Grippers from many makers bolt to this part, the last moving piece of a robot that carries 8 kg. The outer face must follow ISO 9409-1-50-4-M6: 63 mm across, a 31.5 H7 recess, four M6 on a 50 mm circle and a 6 mm dowel hole on the same circle.

Going back from that face: the wrist housing's front is at 8 mm and has a 64 mm opening, 5 mm deep. A sealed crossed roller bearing 30 × 55 × 10 lies from 16.2 to 26.2. A strain wave cup is attached at 30.2; it has an 11 mm bore and six M3 holes on a 19 mm circle, and it needs grease from time to time without the wrist being opened.

The drive gives 11 N m at its peak. The load's centre of gravity is up to 80 mm ahead of the face. Coolant mist reaches the front. Please plan for 150 a year.

Face, bearing and drive lie on one axis, so one turned piece joins them. It is 7075, which holds the M6 threads well, and its bearing seat is ground.

The disc is 12 mm thick. An M6 thread 8 mm deep, with its drill's run-out, ends 2 mm short of the back, so coolant can't pass through the threads. The disc's back dips into the housing's opening with 0.5 mm round it; mist that gets past is stopped by the bearing's seals.

Behind it a 37 mm shoulder takes the bearing's inner ring, and a circlip holds that from the other side. The end has a pilot of 10.97 mm and six M3 threads for the cup. At 11 N m each screw's share is 11 / 0.0095 / 6 = 193 N, which the clamped joint carries without a key.

A hole through the middle leads to the cup, and a countersunk M5 screw in the recess closes it. After each greasing the threads of screw and hole are degreased with a swab and solvent, and the screw is set with fresh medium thread locker, which keeps coolant out. Opposite the dowel hole is one of 5.5 mm, too small for a tool's pin, so a tool fits one way only.

CAD program (build123d, mm):

```python
"""Tool flange, ISO 9409-1-50-4-M6. The origin is the wrist's centre, 65 mm behind the outer face, and +Z points out to the tool. The flexspline, which is the strain wave cup, is bolted to its hub, and is greased through the hole in its middle."""

from math import cos, radians, sin
from build123d import *

WRIST = 65
FLANGE_BEARING = (30, 55, 10)
SLIP = 0.03
LEAD_IN = 0.5
CLAMP_GAP = 0.2
WRIST_FACE = -24
FLANGE_D, FLANGE_T, FLANGE_PCD, FLANGE_RECESS = 63, 12, 50, (31.5, 6)  # ISO 9409-1-50-4-M6
FLEXSPLINE = (42.9, 21.4)
FLEX_BOSS = (11, 27.2, 3.6)
FLEX_PCD = 19
REDUCER_SPIGOT = (45, 55, 15)
SEAT_T = 13.4
SEAT_RECESS = 3
PITCH = {3: 0.5, 4: 0.7, 5: 0.8, 6: 1, 8: 1.25}
UP, DOWN = (0, 0, 1), (0, 0, -1)
PLUS_X = (1, 0, 0)
PLUS_Y = (0, 1, 0)
HANG = (Align.CENTER, Align.CENTER, Align.MAX)


def polar(centre, r, angle):
    return (centre[0] + r * cos(radians(angle)), centre[1] + r * sin(radians(angle)))


def circle_of(pcd, count, start=0):
    return [polar((0, 0), pcd / 2, start + 360 * k / count) for k in range(count)]


def journal(bearing):
    """The k5 shaft that a bearing is pressed on."""
    return bearing[0] + 0.01


SPLINE_Z = SEAT_RECESS - SEAT_T
FLEX_Z = SPLINE_Z + FLEXSPLINE[1]
FLEX_SCREWS = circle_of(FLEX_PCD, 6)
REDUCER6_Z = -WRIST_FACE - CLAMP_GAP
FLANGE_SHOULDER = REDUCER6_Z + REDUCER_SPIGOT[2] + FLANGE_BEARING[2]
FLANGE_THREADS, (FLANGE_DOWEL, FLANGE_MARK) = circle_of(FLANGE_PCD, 4, 45), circle_of(FLANGE_PCD, 2)


def polygon(*points):
    return Face(Wire.make_polygon(points))


def turned(*profile, mode=Mode.ADD):
    """A revolve about Z of corners (diameter, z); a third number chamfers that corner."""
    corner, points = [Vector(p[0] / 2, 0, p[1]) for p in profile], []
    for k, p in enumerate(profile):
        ends = (corner[k - 1], corner[(k + 1) % len(corner)])
        points += [corner[k] + (e - corner[k]).normalized() * p[2] for e in ends] if len(p) > 2 else [corner[k]]
    return revolve(polygon(*points), Axis.Z, mode=mode)


def seats(level, spots, way=UP):
    """Places for holes and screws on a face that looks that way; spots are the two other coordinates, in x, y, z order."""
    k = [abs(c) for c in way].index(1)
    return [Plane((*spot[:k], level, *spot[k:]), x_dir=PLUS_Y if k == 0 else PLUS_X, z_dir=way).location for spot in spots]


def holes(places, d, depth):
    with Locations(*places):
        Cylinder(d / 2, depth, align=HANG, mode=Mode.SUBTRACT)


def stepped_holes(places, *profile):
    tool = turned((0, 0), *profile, (0, profile[-1][1]), mode=Mode.PRIVATE)
    with Locations(*places):
        add(tool, mode=Mode.SUBTRACT)


def tapped(places, m, depth):
    """Blind threads, with the tap drill's hole running on below them."""
    core = round(m - PITCH[m], 1)
    stepped_holes(places, (m, 0), (m, -depth), (core, -depth), (core, -depth - 2 * PITCH[m]))


def flexspline_pilot(face, way):
    """The end of a reducer's output, as corners from its face in to the axis; the flexspline's bore sits on it."""
    d, tip = FLEX_BOSS[0] - SLIP, face + way * (FLEX_BOSS[2] - 0.1)
    return [(d, face), (d, tip, LEAD_IN), (0, tip)]


stock = 0

back, seat, end, d = WRIST - FLANGE_T, FLANGE_SHOULDER, REDUCER6_Z + FLEX_Z, journal(FLANGE_BEARING) + stock
groove, (recess, deep) = seat - FLANGE_BEARING[2], FLANGE_RECESS
with BuildPart() as flange:
    turned(*flexspline_pilot(end, -1)[::-1], (d, end, LEAD_IN), (d, groove - 1.6), (28.6, groove - 1.6), (28.6, groove), (d, groove), (d, seat), (37, seat), (37, back), (FLANGE_D, back),
           (FLANGE_D, WRIST, 0.8), (recess, WRIST, LEAD_IN), (recess, WRIST - deep), (0, WRIST - deep))
    stepped_holes(seats(WRIST - deep, [(0, 0)]), (2.24 * 5, 0), (5, -3.1), (5, -14), (4.2, -14), (4.2, -30))
    tapped(seats(end, FLEX_SCREWS, DOWN), 3, 7)
    tapped(seats(WRIST, FLANGE_THREADS), 6, 8)
    holes(seats(WRIST, [FLANGE_DOWEL]), 6, 7)
    holes(seats(WRIST, [FLANGE_MARK]), 5.5, 6)  # too small for a tool's pin, so that a tool fits one way only

result = flange.part
```
